This plate closes the rear of a small motor and carries its rear bearing. Take the inner face as z = 0, with x and y through the shaft axis.

The case has a 23.4 mm bore and a flat shoulder for the inner face; its rim is folded over the outer face. The bush, 5.02 across and 2 long, is held tight with its top 0.3 below z = 0. Under it lies a thrust disc, 4.2 across and 0.2 thick, which takes 30 N from the shaft.

The brush holder lies on the inner face. Two round-ended blocks, 3.4 x 2.2 (long side along x), pass through at y = ±9.29, and two 1.2 mm pegs at x = ±7. During assembly, pins up to 1.1 thick sweep from x = −1.3 to 3.7 at y = 4.8, and the same turned by 180 degrees.

The host leaves 8 mm behind z = 0. Indoor air; 2,000,000 a year.

One stamping can be both cover and bearing housing, which saves a separate housing and its joint. I use electro-galvanised DC01, 0.6 mm thick and 23.35 mm across, so it drops into the case with 0.05 of play.

The pocket is drawn outward, 2.5 mm deep: 0.2 for the disc, 2 for the bush and 0.3 above it. Its 5 mm bore is sized in the die and grips the bush by 0.02. A 0.4 mm corner radius leaves a flat floor exactly as wide as the disc, and a 0.8 mm radius at the mouth leads the bush in. Such a deep, narrow pocket works the strip close to its forming limit, so it is gathered in several draws.

The block slots are 3.6 x 2.4 mm and the peg holes 1.4 mm, which gives 0.1 all round. Two slots of 5 x 1.2 mm let the assembly pins sweep.

CAD program (build123d, mm):

```python
"""Rear plate."""

from build123d import *

CAN_D = 24
SKIRT_STEP = 0.2
SKIRT_D = CAN_D + 2 * SKIRT_STEP
RIM_T = 0.5
RIM_BORE = SKIRT_D - 2 * RIM_T
FIT = 0.05  # play of a stamping in its seat
PLAY = 0.1  # play on each side of a moulding
SEAT_D = 5  # sized in the die
PLATE_T = 0.6
PLATE_D = RIM_BORE - FIT
POCKET_DEPTH, POCKET_R, POCKET_ROOT_R = 2.5, 0.4, 0.2
SPREADER_L, SPREADER_W, SPREADER_AT = 5, 1.2, (1.2, 4.8)  # pins in these slots draw the brush tips aside while the cover goes on
PEG_D = 1.2
PEG_R = 7
BLOCK_L = 3.4
BLOCK_W = 2.2
BRUSH_T = 0.07
BRUSH_ROOT_R = 9.2
TERMINAL_T = 0.3
PIP_D = 0.5
PIP_H = 0.18
PIP_HEAD_D = 0.75
PIP_HEAD_H = (PIP_H - BRUSH_T) * (PIP_D / PIP_HEAD_D) ** 2
SLOT_PLAY = 0.01  # play of terminal and brush in their slot in the brush holder
SLOT_T = TERMINAL_T + BRUSH_T + PIP_HEAD_H + SLOT_PLAY  # width of that slot; here it only serves to place the holder's blocks
SLOT_R = BRUSH_ROOT_R + TERMINAL_T + (SLOT_PLAY - SLOT_T) / 2


def corner(sketch, x, y):
    """The sketch's vertex nearest to a point."""
    return sketch.vertices().sort_by_distance((x, y, 0))[0]


def plate_section(rim=PLATE_D / 2):
    """Half section of the rear plate with its bearing pocket; the outer face is at z = 0."""
    seat, floor = SEAT_D / 2, PLATE_T - POCKET_DEPTH
    with BuildSketch() as section:
        Polygon((0, floor - PLATE_T), (seat + PLATE_T, floor - PLATE_T), (seat + PLATE_T, 0), (rim, 0), (rim, PLATE_T),
                (seat, PLATE_T), (seat, floor), (0, floor), align=None)
        fillet(corner(section, seat, floor), POCKET_R)
        fillet(corner(section, seat + PLATE_T, floor - PLATE_T), POCKET_R + PLATE_T)
        fillet(corner(section, seat + PLATE_T, 0), POCKET_ROOT_R)
        fillet(corner(section, seat, PLATE_T), POCKET_ROOT_R + PLATE_T)
    return section.sketch


section = plate_section()
with BuildPart() as plate:
    with BuildSketch(Plane.XZ):
        add(section)
    revolve(axis=Axis.Z)
    with BuildSketch():
        with GridLocations(0, 2 * SLOT_R, 1, 2):
            SlotOverall(BLOCK_L + 2 * PLAY, BLOCK_W + 2 * PLAY)
        with PolarLocations(PEG_R, 2):
            Circle(PEG_D / 2 + PLAY)
        with PolarLocations(0, 2):
            with Locations(SPREADER_AT):
                SlotOverall(SPREADER_L, SPREADER_W)
    extrude(amount=PLATE_T, mode=Mode.SUBTRACT)

result = plate.part
```
